- Datum for all heights: wheel underside on the axis, z up, mm.
- This compound gear passes a servo's drive upward, 4.625:1 in at the bottom and 31:9 out at the top.
- On its axis stands a fixed hood, Ø6.8 to z 2.0, cut off flat 1 mm from the axis on the mates' side, then a Ø3.2 boss to z 5.0. A hardened pin, Ø1.5, rises from the boss to z 12.9.
- Input: PBT pinion, 8 teeth, module 0.4, 22.5°, shift +0.4, tip Ø4.28, 9.1 away, z −0.3 to 1.8. Below it, on its axis, a Ø14.8 wheel, z −1.3 to −0.3.
- Output: PBT wheel, 31 teeth, module 0.45, 25°, tip Ø14.88, 9.1 away on the same side, z 8.0–11.3. Below it, on its axis, a Ø7 pinion.
- Fixed walls 8 from the axis; fixed boss above at z 11.5.
- Load 0.073 N·m at stall, 580 rpm, greased, to 50 °C.
- 100,000 a year.

The hood takes the place where a hub would be, so the gear is a hat. The 37-tooth wheel is its brim, 1.7 mm wide. A dome of 7.4 mm bore clears the hood by about 0.3 mm. Its 1 mm wall keeps the outside to 9.4 mm, clear of the neighbouring pinion.

The gear can only bear on the pin above the boss. The 1.54 mm bore therefore runs from z 5.1 to the top at 11.3, so its play lets the wheel's rim tilt by only about 0.06 mm.

A 5.4 mm hub leads up to the 9-tooth pinion, which carries at most 73 / 2.05 = 36 N at stall, with friction left out. Profile shift and round roots strengthen its teeth.

This shape suits injection moulding. Glass-filled nylon is the choice because both mates are PBT. A 2.4 mm countersink at the top removes the gate, so nothing stands up against the boss.

CAD program (build123d, mm):

```python
"""Second gear. Its gate is countersunk away, so that nothing stands on the thrust face"""

from math import acos, cos, pi, radians, sin, tan
from build123d import *

WALL = 1.1
LEAD_IN = 0.3
BOARD_T = 0.8
BOARD_Z = 3.15
MOTOR_L = 18
MOTOR_GAP = 0.15
BOARD_TOP = BOARD_Z + BOARD_T
MOTOR_Z = BOARD_TOP + MOTOR_GAP + MOTOR_L
STAGES = [
    (0.3, 10, 48, 20, 0.4, 3.84, 14.76, 0.09),
    (0.4, 8, 37, 22.5, 0.4, 4.28, 15.6, 0.07),
    (0.45, 9, 31, 25, 0.35, 5.18, 14.88, 0.05),
    (0.6, 9, 26, 22.5, 0.35, 6.95, 17, 0.05),
]
MOTOR_CENTRES, PIN_CENTRES, OUTPUT_CENTRES = 8.7, 9.1, 10.8  # from the axis that both mates share
PINION_FOOT, WHEEL_FOOT = 0.25, 0.1  # in modules: how far the mate's tips reach into the round root
CENTRES = [MOTOR_CENTRES, PIN_CENTRES, PIN_CENTRES, OUTPUT_CENTRES]
RATIOS = [wheel / pinion for _, pinion, wheel, *_ in STAGES]  # 221 : 1 in all
GEAR_BORE = 1.54
END_PLAY = 0.1
THRUST_H, WHEEL_GAP = 0.2, 0.3  # the boss under the input pinion's gear, and the gap between wheels
WHEEL_T = [1, 1.7, 3.3, 5.7]
DECK_T = 1
DECK_Z = MOTOR_Z + DECK_T
GEAR1_Z = DECK_Z + THRUST_H + END_PLAY
GEAR2_Z = GEAR1_Z + WHEEL_T[0] + WHEEL_GAP
GEAR3_Z = OUTPUT_Z = GEAR2_Z + WHEEL_T[1] + WHEEL_GAP
WHEEL3_Z = OUTPUT_Z + WHEEL_T[3] + WHEEL_GAP
GEAR_TOP = WHEEL3_Z + WHEEL_T[2]
HOOD_Z = 29.7
DOME_D, DOME_WALL, GEAR2_HUB_D = 7.4, 1, 5.4  # gear 2 is a hat over the hood
GEAR2_SINK_D = 2.4
UP = (Align.CENTER, Align.CENTER, Align.MIN)


def polar(radius, angle):
    return radius * cos(angle), radius * sin(angle)


def involute(base_r, radius):
    """The angle through which an involute has turned at this radius."""
    roll = acos(min(base_r / radius, 1))
    return tan(roll) - roll


def gear_outline(teeth, base_r, half_base, foot_r, tip_r, tooth_at):
    """Involute teeth, 2 x half_base radians thick on the base circle; below foot_r one round joins flank to flank. One tooth points to tooth_at degrees."""
    step = 2 * pi / teeth
    flank = [(r, half_base - involute(base_r, r)) for r in (foot_r + (tip_r - foot_r) * (k / 6) ** 1.5 for k in range(7))]
    half_gap = step / 2 - flank[0][1]
    lean = half_gap + acos(min(base_r / foot_r, 1))
    root_r = foot_r * (cos(half_gap) - sin(half_gap) * (1 - sin(lean)) / cos(lean))
    with BuildSketch() as outline:
        with BuildLine():
            for tooth in range(teeth):
                middle = radians(tooth_at) + tooth * step
                rise = [polar(r, middle - half) for r, half in flank]
                fall = [polar(r, middle + half) for r, half in reversed(flank)]
                Spline(rise)
                ThreePointArc(rise[-1], polar(tip_r, middle), fall[0])
                Spline(fall)
                ThreePointArc(fall[-1], polar(root_r, middle + step / 2), polar(foot_r, middle + step / 2 + half_gap))
        make_face()
    return outline.sketch


def pinion_base(stage):
    """The pinion's base radius, and half the angle of a tooth there."""
    module, teeth, _, angle, shift, *_ = STAGES[stage]
    alpha = radians(angle)
    return module * teeth / 2 * cos(alpha), (pi / 2 + 2 * shift * tan(alpha)) / teeth + tan(alpha) - alpha


def pinion_outline(stage, toward):
    """A tooth faces the wheel."""
    module, teeth, *_, tip_d, wheel_d, _ = STAGES[stage]
    return gear_outline(teeth, *pinion_base(stage), CENTRES[stage] - wheel_d / 2 + PINION_FOOT * module, tip_d / 2, toward)


def wheel_outline(stage, toward):
    """A gap faces the pinion. The teeth fill the pinion's gaps, less the backlash."""
    module, _, teeth, *_, pinion_d, tip_d, backlash = STAGES[stage]
    (pinion_r, pinion_half), ratio = pinion_base(stage), RATIOS[stage]
    base_r, pitch_r = pinion_r * ratio, CENTRES[stage] * ratio / (ratio + 1)
    half_base = pi / teeth + involute(base_r, pitch_r) * (1 + 1 / ratio) - pinion_half / ratio - backlash / (2 * pitch_r)
    return gear_outline(teeth, base_r, half_base, CENTRES[stage] - pinion_d / 2 + WHEEL_FOOT * module, tip_d / 2, toward + 180 / teeth)


def gear_bore(start, end):
    """With a lead-in at its start, where the pin enters"""
    with BuildPart() as bore:
        with Locations((0, 0, start)):
            Cylinder(GEAR_BORE / 2, end - start, align=UP)
            Cone(GEAR_BORE / 2 + LEAD_IN, GEAR_BORE / 2, LEAD_IN, align=UP)
    return bore.part


def gate_sink(diameter):
    """A 90 degree countersink in a gear's bore, with its mouth at z = 0"""
    with BuildPart() as sink:
        Cone(diameter / 2, GEAR_BORE / 2, (diameter - GEAR_BORE) / 2, align=UP)
    return sink.part


def gear_2_hollow():
    """The dome over the hood, and the bore above it"""
    height = HOOD_Z + END_PLAY - GEAR2_Z
    with BuildPart() as hollow:
        Cone(DOME_D / 2, DOME_D / 2 - 0.1, height, align=UP)
        add(gear_bore(height, GEAR_TOP - GEAR2_Z))
    return hollow.part


def gear_2_moulding():
    """On the fixed pin; its wheel is the brim of a hat that covers the hood"""
    roof, hub_top = HOOD_Z + END_PLAY + WALL - GEAR2_Z, WHEEL3_Z - WHEEL_GAP - GEAR2_Z
    with BuildPart() as gear:
        extrude(wheel_outline(1, 0), amount=WHEEL_T[1])
        Cone(DOME_D / 2 + DOME_WALL, DOME_D / 2 + DOME_WALL - 0.1, roof, align=UP)
        fillet(gear.edges().group_by(Axis.Z)[-1], 0.5)
        Cylinder(GEAR2_HUB_D / 2, hub_top, align=UP)
        extrude(pinion_outline(2, 0), amount=GEAR_TOP - GEAR2_Z)
        add(gear_2_hollow(), mode=Mode.SUBTRACT)
    return gear.part


with BuildPart() as gear:
    add(gear_2_moulding())
    with Locations(Location((0, 0, GEAR_TOP - GEAR2_Z), (180, 0, 0))):
        add(gate_sink(GEAR2_SINK_D), mode=Mode.SUBTRACT)

result = gear.part
```
